A robot's position encoders live on a small battery while the power is off. The battery and its circuit board hang behind a lid in the connector plate at the back of the base, so that a fitter can change the cell from outside.

Measured from the lid's centre, x across and y up:

- The plate has a window 58 wide and 96 high with 4 mm corners, and M4 threads at x ±30, y ±53. A 1 mm gasket lies between.
- The board has fixing holes at x ±22, y 41 and −9. The battery holder has two at x ±20, y −22.
- Both are carried on M3 standoffs with a 4.2 mm shank that is pressed into the lid. The standoffs are open right through; the screws in them get medium threadlocker, which also seals the threads.
- An air union and screw heads nearby leave room for 78 × 122 mm.
- Splashed coolant must stay out (IP54).
- Board and battery together weigh well under 0.2 kg.
- 400 are needed a year.

The lid carries everything that the fitter wants to reach, so four screws bring out the board and the cell together. It is 2 mm mild steel, laser-cut and zinc plated. That gives the standoffs' shanks 2 mm to press into.

At 74 × 118 mm with 5 mm corners it overlaps the window by 8 mm at the sides and 11 mm at top and bottom. This gives the gasket a closed band, with 4 mm left between each screw hole and the window's rounded corner. It stays 2 mm inside the free room on every side.

The four screw holes are 4.5 mm. The six standoff holes are drilled to 4.2 mm after the laser, because a press fit wants a rounder, more even hole than the cut gives.

CAD program (build123d, mm):

```python
"""Battery lid."""

from typing import NamedTuple
from build123d import *

Z = Vector(0, 0, 1)
CLEARANCE = {3: 3.4, 4: 4.5, 5: 5.5, 6: 6.6, 8: 9, 10: 11, 12: 13.5, 14: 15.5, 16: 18}


class Bolts(NamedTuple):
    """A set of screws: thread, length, and their places round an axis."""
    m: int
    length: int
    spots: list


def grid(w, h, x=0, y=0):
    return [(x + i * w / 2, y + j * h / 2) for i, j in ((1, 1), (-1, 1), (-1, -1), (1, -1))]


def outline(corners):
    """A face through corners (u, v) or (u, v, radius)."""
    face = Face(Wire.make_polygon([Vector(*c[:2]) for c in corners]))
    for corner in (c for c in corners if len(c) > 2):
        face = face.fillet_2d(corner[2], [face.vertices().sort_by_distance(corner[:2])[0]])
    return face if face.normal_at().Z > 0 else -face


def oblong(w, h, r, x=0, y=0):
    return outline([(*c, r) for c in grid(w, h, x, y)])


def pierced(face, *sets):
    """A flat outline less round holes, given as (diameter, spots)."""
    with BuildSketch() as s:
        add(face)
        for d, spots in sets:
            with Locations(*spots):
                Circle(d / 2, mode=Mode.SUBTRACT)
    return s.face()


LID_AT = (68, 0)
LID_SIZE = (74, 118)
LID_BOLTS = Bolts(4, 8, grid(60, 106, *LID_AT))
LID_SHEET, STANDOFF = 2, (3, 8, 4.2)  # thread, length, shank
BOARD_AT = (0, 16)
BOARD_HOLES = grid(44, 50)
CELL_AT = (0, -37)
BOARD_POSTS = [(x + BOARD_AT[0], y + BOARD_AT[1]) for x, y in BOARD_HOLES]
HOLDER_POSTS = [(CELL_AT[0] + x, CELL_AT[1] + 15) for x in (-20, 20)]


def battery_lid_outline():
    return pierced(oblong(*LID_SIZE, 5), (CLEARANCE[LID_BOLTS.m], [(x - LID_AT[0], y) for x, y in LID_BOLTS.spots]))


with BuildPart() as p:
    extrude(pierced(battery_lid_outline(), (STANDOFF[2], BOARD_POSTS + HOLDER_POSTS)), LID_SHEET, dir=Z)

result = p.part
```
